This frame carries an indexer's spindle, brake and plunger, and bolts to a table by its foot, 280 mm under the axis, or its back, each with two M24 bolts and two 18 mm keys in one T-slot. From axis and back face it takes a 295 mm bearing, front at 76 mm, twelve M10 screws on 270 mm; a 344 mm cover, 9 mm deep; a front ring's 300 mm spigot at 125 mm; a 30 mm plunger bush, radial, 27.5 mm forward, 30 degrees below level; a 30 mm release shaft 218 mm out, 23.75 mm below it; a 22 mm brake screw parallel to the bush, 154 mm above, 105.25 mm forward; and two 16 mm anchor pins 158 mm below, 48 mm apart. It bears 400 N m of torque, 8 kN a pin and 250 kg on an M16 eye, in coolant; 150 a year.

The frame must sit on a table in two ways and hold one large bearing true. I sand cast it in grey iron: 150 a year repays a pattern, and cores form the rooms for index plate and brake. Draft of 1 degree runs along the spindle axis. For its sake the foot's two nut pads start in the back flange: if they began at the washers, 68 mm from the back face, each would stand 7 mm higher than the foot behind it and lock the pattern in the sand. The patternmaker gives their corner with the flange the casting's 6 mm radius. The nut seats are milled into the pads at 35 mm, from 12 mm behind the washers, so that the corner left by a 20 mm cutter stays clear of them. The casting is stress relieved before machining, so that the 295 mm seat stays round.

A 17 mm wall stands in front of the bearing. It locates the outer ring, gives the M10 screws their thread and separates the two rooms.

Foot and back each have two open 28 mm slots and two keyways, all on one line. One T-slot then takes everything, and the spacing of the table's slots doesn't matter. On the back the keyways are 400 mm apart, so the cutting torque puts 400 / 0.4 = 1,000 N on each key. The ears thicken from 30 to 37 mm under the nuts, and two ribs tie the drum to the foot.

CAD program (build123d, mm):

```python
"""Housing: z runs forward along the spindle's axis from the back face, y is up."""

from math import acos, atan2, cos, degrees, hypot, radians, sin, tan
from build123d import *

DOWEL_GRIP = 0.02
PITCH = {6: 1, 8: 1.25, 10: 1.5, 12: 1.75, 16: 2, 20: 2.5, 24: 3, 36: 2}
CORE = {6: 5, 8: 6.8, 10: 8.5, 12: 10.2, 16: 14, 20: 17.5, 36: 34}
M6_THREAD, M8_THREAD = (6, 15), (8, 16)  # size and depth of tapped holes
EYE_THREAD = (16, 31)
CUP_THREAD = (10, 11, 1)  # M10 x 1 for a grease cup DIN 3411
CENTRE_HEIGHT, DRUM_D, DRUM_L, DRAFT, CORNER_R, CAST_R, EDGE_R = 280, 394, 125, 1, 12, 6, 4
BOSS_STOCK = 5  # cast on the ends of the bosses
BACK_T, EAR_X, EAR_Y, EAR_R = 30, 266, 72, 25
SLOT_W, EAR_SLOT_X, EAR_PAD_W, EAR_PAD_T = 28, 242, 54, 37
FOOT_X, FOOT_L, FOOT_T, FOOT_R, PLINTH_X, PLINTH_T = 216, 243, 32, 40, 160, 39
FOOT_SLOT_X, FOOT_SLOT_Z, FOOT_PAD_X, FOOT_PAD_W, FOOT_PAD_T = 189, 98, 149, 60, 35
FOOT_HOLE_X, FOOT_HOLE_Z, FOOT_HOLE_D = 190, 205, 14
TROUGH_L, TROUGH_W, TROUGH_Z, TROUGH_FLOOR = 230, 26, 211, 26
RIB_X, RIB_W, RIB_TOE, RIB_TOP = 121, 54, (185, 56), (112, 136)  # toe and top: (z, height)
SEAT_Y = 194
EYE_Z = 98
EYE_SEAT_D = 38
LABEL_L = 54
LABEL_W = 30
LABEL_Z = 24
INDEX_ROOM_D, INDEX_ROOM_Z, WALL_BORE, BRAKE_ROOM_D, BRAKE_ROOM_Z = 300, 44, 244, 300, 93
LUG_ROOM = (100, 358, 12)  # width, length and corner of the room for the ends of the brake shoes
CUP_ANGLE, CUP_SEAT_D, GREASE_WAY_D = 45, 22, 6.8
KEYWAY_L, KEYWAY_W, KEYWAY_DEPTH, BACK_KEY_X, SOLE_KEY_X = 50, 18, 5, 200, 130
COVER_D = 344
COVER_Z = 9
COVER_CIRCLE = 324
BEARING_D = 295
BEARING_W = 35
BEARING_Z = 76
OUTER_CIRCLE = 270
BEARING_HOLES = 12
RING_CIRCLE = 340
WORKS_ANGLE = -30  # plunger and brake screw point this way, measured from +x
PLATE_D = 290
PLUNGER_Z = 27.5
BUSH_D = 30
BUSH_L = 50
BUSH_X = 150
BUSH_COLLAR_T = 4
CAP_M = 36
CAP_L = 20
CAP_D = 42
INDEX_BOSS, BOSS_OILER = (265, -48, 28, 95), (207, 6)  # end face, two sides, front; place of the rack's oiler
RACK_M = 1.5
RACK_TEETH = 17
RACK_LINE = 11
SHAFT_X, SHAFT_Y = 218, -RACK_LINE - RACK_M * RACK_TEETH / 2
SHAFT_D = 30
SHAFT_PILOT_D = 14
SHAFT_Z = (-21, -10, 10, 24, 101)  # from the plunger's axis: pilot, teeth, neck, journal, end
SHAFT_GROOVE_Z = 32
CATCH_Z = 46
CATCH_THREAD = (12, 20, 1.5)
CATCH_STEP_Z = 55
CATCH_X = SHAFT_X + SHAFT_D / 2 + CATCH_THREAD[1] + 0.5
SHOE_T = 24.5
ANCHOR_X = 24
ANCHOR_Y = 158
ANCHOR_D = 16
ANCHOR_L = 45
BRAKE_Y, BRAKE_Z = 154, BRAKE_ROOM_Z + SHOE_T / 2
BRAKE_BOSS, BRAKE_SEAT_D = (135, 120, 184), 34  # end face, two sides
STEM_BORE = 22.5
ARM_W = 30
STOP_D = 8
STOP_DEPTH = 18
STOP_X = 20
BRAKE_LEVER_ANGLE = -38
OILER_D = 8
OILER_L = 9
FEED_D = 4
LOW = (Align.CENTER, Align.CENTER, Align.MIN)
HIGH = (Align.CENTER, Align.CENTER, Align.MAX)
WORKS, OVER = Rot(0, 0, WORKS_ANGLE), Rot(180, 0, 0)


def polar(r, angle):
    return Vector(r * cos(radians(angle)), r * sin(radians(angle)))


def ring_of(circle, count, start=0, z=0):
    """Places on a bolt circle."""
    return [Rot(0, 0, start + 360 / count * k) * Pos(circle / 2, 0, z) for k in range(count)]


def radial(r, angle, z, aside=0):
    """A place whose own z points away from the axis."""
    return Rot(0, 0, angle) * Pos(r, aside, z) * Plane.YZ.location


def from_behind(places):
    return [place * OVER for place in places]


def turned(*section):
    """A solid of revolution from its half section, (r, z)."""
    with BuildPart() as part:
        with BuildSketch(Plane.XZ):
            Polygon(*section, align=None)
        revolve(axis=Axis.Z)
    return part.part


def stepped(start, *steps):
    """The half section of a shaft from its steps, (diameter, z of its end)."""
    section = [(0, start)]
    for d, end in steps:
        section += [(d / 2, section[-1][1]), (d / 2, end)]
    return section + [(0, section[-1][1])]


def bore(d, depth):
    Cylinder(d / 2, depth, align=HIGH, mode=Mode.SUBTRACT)


def spot_face(d, height=10):
    Cylinder(d / 2, height, align=LOW, mode=Mode.SUBTRACT)


def tapped(d, depth, fine=None):
    bore(d, depth)
    bore(d - fine if fine else CORE[d], depth + 3 * PITCH[d])


def chamfered_bore(d, depth, lead=1):
    bore(d, depth)
    Cone(d / 2, d / 2 + lead, lead, align=HIGH, mode=Mode.SUBTRACT)


RING_SCREWS = [place for k, place in enumerate(ring_of(RING_CIRCLE, 8, WORKS_ANGLE, DRUM_L)) if k % 4 != 2]  # none over the shoes' ends
BEARING_SCREWS = from_behind(ring_of(OUTER_CIRCLE, BEARING_HOLES, 180 / BEARING_HOLES, BEARING_Z))
COVER_SCREWS = from_behind(ring_of(COVER_CIRCLE, 6, z=COVER_Z))
BACK_KEYS = from_behind(ring_of(2 * BACK_KEY_X, 2, z=KEYWAY_DEPTH))
SOLE_KEYS = [Pos(x, KEYWAY_DEPTH - CENTRE_HEIGHT, FOOT_SLOT_Z) * Rot(90, 0, 0) for x in (SOLE_KEY_X, -SOLE_KEY_X)]
EYE_SEAT, CUP_SEAT = radial(SEAT_Y, 90, EYE_Z), radial(SEAT_Y, CUP_ANGLE, BEARING_Z - BEARING_W / 2)
CAP_SEAT = radial(INDEX_BOSS[0], WORKS_ANGLE, PLUNGER_Z)
CATCH_SEAT = radial(CATCH_X, WORKS_ANGLE, PLUNGER_Z + CATCH_Z, SHAFT_Y)
DOG_SEAT = radial(INDEX_BOSS[2], WORKS_ANGLE + 90, PLUNGER_Z + SHAFT_GROOVE_Z, -SHAFT_X)
SHAFT_SEAT, RACK_OILER = WORKS * Pos(SHAFT_X, SHAFT_Y, INDEX_BOSS[3]), WORKS * Pos(*BOSS_OILER, INDEX_BOSS[3])
PILOT_DEPTH, SHAFT_DEPTH = (INDEX_BOSS[3] - PLUNGER_Z - z + 1 for z in SHAFT_Z[:2])
BRAKE_SEAT = radial(BRAKE_BOSS[0], WORKS_ANGLE, BRAKE_Z, BRAKE_Y)
STOP_SEAT = BRAKE_SEAT * Rot(0, 0, BRAKE_LEVER_ANGLE) * Pos(STOP_X, -(ARM_W + STOP_D) / 2, BOSS_STOCK)
ANCHORS = [WORKS * Pos(x, -ANCHOR_Y, BRAKE_ROOM_Z) for x in (ANCHOR_X, -ANCHOR_X)]


def housing_casting(stock=0):
    """The housing's outside as cast, with stock on its back, front, sole and ears; its draft runs along z."""
    sole, lean, drum = -CENTRE_HEIGHT, tan(radians(DRAFT)), DRUM_D / 2
    touch = degrees(atan2(EAR_Y, EAR_X) + acos(drum / hypot(EAR_X, EAR_Y)))
    waist = -EAR_Y - (EAR_X - FOOT_X) / tan(radians(touch))
    with BuildSketch() as section:  # drum, foot, ribs and bosses
        Circle(drum + 0.3)
        with Locations((0, sole)):
            Rectangle(2 * EAR_X, 2 * FOOT_T)
            Rectangle(2 * RIB_X, PLINTH_T, align=(Align.CENTER, Align.MIN))
        with Locations((RIB_X, sole), (-RIB_X, sole)):
            Rectangle(RIB_W, drum, align=(Align.CENTER, Align.MIN))
        for end, side, other_side in (INDEX_BOSS[:3], BRAKE_BOSS):
            with Locations(WORKS * Pos(0, side - 0.5)):
                Rectangle(end + BOSS_STOCK + 0.5, other_side - side + 1, align=Align.MIN)
        fillet([corner for corner in section.vertices() if abs(corner.Y) > 1], CORNER_R)
    with BuildSketch(Plane.XY.offset(-stock)) as outline:  # back flange with its ears
        half = [(FOOT_X, sole - 20), (FOOT_X, waist), (EAR_X, -EAR_Y), (EAR_X, EAR_Y), tuple(polar(drum, touch))[:2]]
        with BuildLine():
            rim = Polyline(*[(-x, y) for x, y in half[::-1]], *half)
            ThreePointArc(rim @ 1, (0, drum), rim @ 0)
        make_face()
        fillet(outline.vertices().filter_by_position(Axis.Y, waist - 1, EAR_Y + 1), EAR_R)
        with Locations(WORKS * Pos(0, INDEX_BOSS[1])):
            RectangleRounded(INDEX_BOSS[0] + BOSS_STOCK, INDEX_BOSS[2] - INDEX_BOSS[1], CORNER_R, align=Align.MIN)
    with BuildPart() as air:  # in front of the ribs, the index boss and the drum
        with BuildSketch(Plane.ZY):
            side = [(FOOT_L + 1, PLINTH_T - (FOOT_L + 1) * lean), (RIB_TOE[0], PLINTH_T - RIB_TOE[0] * lean),
                    RIB_TOE, RIB_TOP, (RIB_TOP[0], CENTRE_HEIGHT), (FOOT_L + 1, CENTRE_HEIGHT)]
            Polygon(*[(z, sole + height) for z, height in side], align=None)
        extrude(amount=2 * EAR_X, both=True)
        with Locations((RIB_X + RIB_W / 2, -drum, INDEX_BOSS[3])):
            Box(drum, drum, FOOT_L, align=Align.MIN)
        Cone(drum + 0.6, drum + 0.6 - FOOT_L * lean, FOOT_L, align=LOW, mode=Mode.SUBTRACT)
        with Locations((0, 0, DRUM_L + stock)):
            Cylinder(drum + 2, FOOT_L, align=LOW)
            Box(2 * EAR_X, EAR_X, FOOT_L, align=(Align.CENTER, Align.MIN, Align.MIN))
    with BuildPart() as casting:
        extrude(section.sketch, amount=FOOT_L, taper=DRAFT)
        with Locations((0, 0, BACK_T)):
            Cylinder(2 * EAR_X, BACK_T + stock, align=HIGH)
        fillet(casting.edges().filter_by_position(Axis.Z, BACK_T - 1, BACK_T + 1).sort_by(SortBy.LENGTH)[:-1], CAST_R)
        add(air.part, mode=Mode.SUBTRACT)
        extrude(outline.sketch, amount=FOOT_L + 10, taper=DRAFT, mode=Mode.INTERSECT)
        split(bisect_by=Plane((0, sole - 1.25 * stock, FOOT_L / 2), z_dir=(0, 1, -lean if stock else 0)))
        toe = casting.edges().group_by(Axis.Z)[-1].sort_by(Axis.X)
        fillet([toe[0], toe[-1]], FOOT_R)
        fillet([casting.edges().sort_by_distance((x, 0, BACK_T))[0] for x in (-EAR_X, EAR_X)], EDGE_R)
        with BuildSketch(Plane((0, sole + FOOT_T - FOOT_L * lean, FOOT_L), x_dir=(1, 0, 0), z_dir=(0, 1, lean))):  # the plinth's front corners
            Rectangle(2 * FOOT_X, 2 * FOOT_R)
            RectangleRounded(2 * PLINTH_X, FOOT_L, FOOT_R, align=(Align.CENTER, Align.MIN), mode=Mode.SUBTRACT)
        extrude(amount=PLINTH_T - FOOT_T + 1, mode=Mode.SUBTRACT)
        with BuildSketch(Plane.XY.offset(BACK_T - CAST_R)) as pads:
            with Locations((EAR_X - 1, 0)):
                Rectangle(EAR_X - EAR_SLOT_X + EAR_PAD_W / 2, EAR_PAD_W, align=(Align.MAX, Align.CENTER))
            fillet(pads.vertices().group_by(Axis.X)[0], EAR_PAD_W / 2 - 1)
            mirror(about=Plane.YZ)
        extrude(amount=EAR_PAD_T - BACK_T + CAST_R + stock, dir=(0, 0, 1), taper=2 * DRAFT)
        with BuildSketch(Plane.XY.offset(BACK_T - CAST_R)):  # the foot's nut pads start in the back flange, so that the pattern draws
            with Locations((RIB_X, sole + FOOT_PAD_T + 4)):
                Rectangle(FOOT_X - 1.5 - RIB_X, FOOT_T / 2, align=(Align.MIN, Align.MAX))
            mirror(about=Plane.YZ)
        extrude(amount=FOOT_SLOT_Z + FOOT_PAD_W / 2 - BACK_T + CAST_R, dir=(0, 0, 1), taper=DRAFT)
    return casting.part


with BuildPart() as part:
    add(housing_casting())
    # seat of the bearing, with the index room behind it and the brake room before it
    add(turned(*stepped(0, (COVER_D, COVER_Z), (INDEX_ROOM_D, INDEX_ROOM_Z), (BEARING_D, BEARING_Z),
                        (WALL_BORE, BRAKE_ROOM_Z), (BRAKE_ROOM_D, DRUM_L))), mode=Mode.SUBTRACT)
    with Locations(BEARING_SCREWS):
        bore(10, BRAKE_ROOM_Z - BEARING_Z)
    with BuildSketch(Plane.XY.offset(BRAKE_ROOM_Z)):
        RectangleRounded(*LUG_ROOM, rotation=WORKS_ANGLE)
    extrude(amount=DRUM_L - BRAKE_ROOM_Z, mode=Mode.SUBTRACT)
    # bolt slots and keyways of both mounting faces
    sole = Plane((0, -CENTRE_HEIGHT, FOOT_SLOT_Z), x_dir=(1, 0, 0), z_dir=(0, 1, 0))
    for face, slot_x, key_x in ((Plane.XY, EAR_SLOT_X, BACK_KEY_X), (sole, FOOT_SLOT_X, SOLE_KEY_X)):
        with BuildSketch(face):
            with PolarLocations(slot_x + SLOT_W, 2):
                SlotCenterToCenter(2 * SLOT_W, SLOT_W)
        extrude(amount=EAR_PAD_T, mode=Mode.SUBTRACT)
        with BuildSketch(face):
            with PolarLocations(key_x, 2):
                SlotOverall(KEYWAY_L, KEYWAY_W)
        extrude(amount=KEYWAY_DEPTH, mode=Mode.SUBTRACT)
    with Locations([sole.location * Pos(x, FOOT_SLOT_Z - FOOT_HOLE_Z) for x in (FOOT_HOLE_X, -FOOT_HOLE_X)]):
        spot_face(FOOT_HOLE_D, FOOT_T)
    with BuildSketch(sole.offset(TROUGH_FLOOR)):
        with Locations((0, FOOT_SLOT_Z - TROUGH_Z)):
            SlotOverall(TROUGH_L, TROUGH_W)
    extrude(amount=PLINTH_T - TROUGH_FLOOR, mode=Mode.SUBTRACT)
    with GridLocations(2 * FOOT_PAD_X + 2 * FOOT_PAD_W, 0, 2, 1), Locations(sole.offset(FOOT_PAD_T)):
        Box(2 * FOOT_PAD_W, FOOT_PAD_W + 24, 20, align=LOW, mode=Mode.SUBTRACT)  # nut seats, with room for the cutter behind the washers
    # seats on the drum
    with Locations((0, SEAT_Y, LABEL_Z)):
        Box(2 * LABEL_L, 10, LABEL_W + 2, align=(Align.CENTER, Align.MIN, Align.CENTER), mode=Mode.SUBTRACT)
    with Locations(EYE_SEAT):
        spot_face(EYE_SEAT_D)
        tapped(*EYE_THREAD)
    with Locations(CUP_SEAT):
        spot_face(CUP_SEAT_D)
        tapped(*CUP_THREAD)
        bore(GREASE_WAY_D, SEAT_Y - BEARING_D / 2 + 2)
    # plunger, release shaft and catch
    with Locations(CAP_SEAT):
        spot_face(CAP_D + 2)
        tapped(CAP_M, CAP_L + 4)
        bore(CORE[CAP_M], INDEX_BOSS[0] - BUSH_X - BUSH_L + BUSH_COLLAR_T)
        bore(BUSH_D, INDEX_BOSS[0] - PLATE_D / 2)
    with Locations(SHAFT_SEAT):
        chamfered_bore(SHAFT_D, SHAFT_DEPTH)
        bore(SHAFT_PILOT_D, PILOT_DEPTH)
    with Locations(DOG_SEAT):
        bore(10, INDEX_BOSS[2] - SHAFT_Y)
    with Locations(WORKS * Pos(CATCH_X, 0, CATCH_STEP_Z)):
        Box(CAP_L, -2 * INDEX_BOSS[1] + 2, INDEX_BOSS[3], align=(Align.MIN, Align.CENTER, Align.MIN), mode=Mode.SUBTRACT)
    with Locations(CATCH_SEAT):
        bore(CATCH_THREAD[0], CATCH_X - SHAFT_X)
    with Locations(RACK_OILER):
        bore(OILER_D, OILER_L + 2)
        bore(FEED_D, INDEX_BOSS[3] - PLUNGER_Z)
    # brake
    with Locations(BRAKE_SEAT):
        spot_face(BRAKE_SEAT_D)
        chamfered_bore(STEM_BORE, BRAKE_BOSS[0])
    with Locations(STOP_SEAT):
        bore(STOP_D - DOWEL_GRIP, STOP_DEPTH + 2)
    with Locations(ANCHORS):
        bore(ANCHOR_D - DOWEL_GRIP, ANCHOR_L / 2 + 2)
    with Locations(RING_SCREWS):
        tapped(*M8_THREAD)
    with Locations(COVER_SCREWS + BACK_KEYS + SOLE_KEYS):
        tapped(*M6_THREAD)

result = part.part
```
